This part joins a gripper to the wrist joint of an underwater arm. z = 0 is the wrist's output face, positive towards the gripper.

The output is 100 across, with a 40 mm pilot 3 high, four M10 threads on a 62 circle and one 10 mm dowel on that circle, midway between two of them and 9 proud. Wires and oil come through its middle.

The gripper's barrel slides over from the other side. Its bore is 112 to about z 11, tapers to 110 at z 14 and stays so to z 22, where it steps in. Four M5 screws come in radially at z 7, one of them in line with the dowel. Inside the barrel, the tail of the jaw's screw comes back to z 16.6, and motor leads reach z 12 at 37 from the axis, all within 20° of one M5 screw's line.

The wrist gives 88 N m at most, and holds up to 100 N m against a load from outside. The oil inside must stay apart from the sea at both joints. Six a year.

Two round fits and two seals make this a turned part, in anodised 6061-T6. It is bolted to the wrist first, and the barrel then goes over it.

A recess of 81 across, down to z 11, holds the M10 heads, which reach 39 from the axis, and leaves room for the jaw screw's tail and the leads, which come down between two heads. A 14 mm bore passes the wires. The dowel gets a slot, so it takes torque while the pilot does the centring.

A face O-ring of 84 lies outside the bolt circle, so the bolt holes need no seals. A second ring, at z 16.5, seals in the 110 bore. The plate is 111.95 across up to z 11, where the radial screws enter, and 109.95 beyond, so that ring passes the screw holes without touching them.

At the 100 N m that the wrist can hold, each M5 carries 100 / 0.056 / 4 = 446 N in shear.

CAD program (CadQuery, mm):

```python
"""Wrist plate."""

import cadquery as cq

PITCH = {3: 0.5, 4: 0.7, 5: 0.8, 6: 1, 8: 1.25, 10: 1.5, 12: 1.75, 16: 2, 11.11: 1.27, 15.88: 1.411, 25.4: 1.814}
CLEAR = {3: 3.4, 4: 4.5, 5: 5.5, 6: 6.6, 8: 9, 10: 11, 12: 13.5, 16: 17.5}
PILOT_PLAY = 0.05
SIDES = (-1, 1)
OUT_PCD = 62
OUT_PILOT = (40, 3)
DOWEL = (10, 20, 11)
DOWEL_SLOT = 1.5
WRIST_PLATE = 22
WRIST_SCREW_Z = 7
PIN_PLAY = 0.03


def half_section(*corners):
    """The section of a round piece from (diameter, z) corners; a third number chamfers that corner."""
    spots, points = [cq.Vector(c[0] / 2, c[1]) for c in corners], []
    for k, (corner, spot) in enumerate(zip(corners, spots)):
        points += [spot + (spots[(k + way) % len(spots)] - spot).normalized() * corner[2] for way in SIDES] if len(corner) > 2 else [spot]
    return cq.Workplane("XZ").polyline(points).close()


def holes(places, d, depth):
    """Holes along each place's -z."""
    return places.circle(d / 2).extrude(-depth)


def tapped(places, size, depth):
    """Blind threads, with the tap drill running on past them."""
    thread = holes(places, size, depth)
    drill = holes(places, round(size - PITCH[size], 1), depth + 2.5 * PITCH[size])
    return thread.union(drill)


def dowel_slots(places, depth):
    """Close on a dowel across each place's x and free along it, so that it takes torque without locating a second time."""
    width = DOWEL[0] + PIN_PLAY
    return places.slot2D(DOWEL_SLOT + width, width).extrude(-depth)


def ring_groove(d, z, cord):
    """Corners of an O-ring groove in a spigot of diameter d, z rising: 20% squeeze."""
    return [(d, z - 0.65 * cord), (d - 1.6 * cord + PILOT_PLAY, z - 0.65 * cord), (d - 1.6 * cord + PILOT_PLAY, z + 0.65 * cord), (d, z + 0.65 * cord)]


WRIST_SEAT, WRIST_RECESS, WRIST_FLOOR, FACE_GROOVE = 110, 81, 11, (84, 2.6, 1.6)
WRIST_MOUTH, WRIST_STEP = WRIST_SEAT + 2, 11  # the screws' holes open into the wider mouth, which the O-ring passes untouched

spigot, (ring, wide, deep) = WRIST_SEAT - PILOT_PLAY, FACE_GROOVE
plate = half_section(
    (OUT_PILOT[0], 0, 0.5),
    (WRIST_MOUTH - PILOT_PLAY, 0, 0.5),
    (WRIST_MOUTH - PILOT_PLAY, WRIST_STEP),
    (spigot, WRIST_STEP),
    *ring_groove(spigot, 16.5, 2),
    (spigot, WRIST_PLATE, 0.8),
    (WRIST_RECESS, WRIST_PLATE),
    (WRIST_RECESS, WRIST_FLOOR),
    (14, WRIST_FLOOR),
    (14, OUT_PILOT[1] + 1),
    (OUT_PILOT[0], OUT_PILOT[1] + 1),
).revolve(360, (0, 0, 0), (0, 1, 0))
face_groove = half_section((ring, 0), (ring + 2 * wide, 0), (ring + 2 * wide, deep), (ring, deep)).revolve(360, (0, 0, 0), (0, 1, 0))
plate = plate.cut(face_groove)

bolts = cq.Workplane("XY", origin=(0, 0, WRIST_FLOOR)).polarArray(OUT_PCD / 2, 45, 360, 4)
plate = plate.cut(holes(bolts, CLEAR[10], WRIST_FLOOR))
plate = plate.cut(dowel_slots(cq.Workplane("XY", origin=(OUT_PCD / 2, 0, WRIST_FLOOR)), WRIST_FLOOR))

wrist_screw = tapped(cq.Workplane("YZ", origin=(WRIST_MOUTH / 2 + 0.2, 0, WRIST_SCREW_Z)), 5, 12.5)
for k in range(4):
    plate = plate.cut(wrist_screw.rotate((0, 0, 0), (0, 0, 1), 90 * k))

result = plate
```
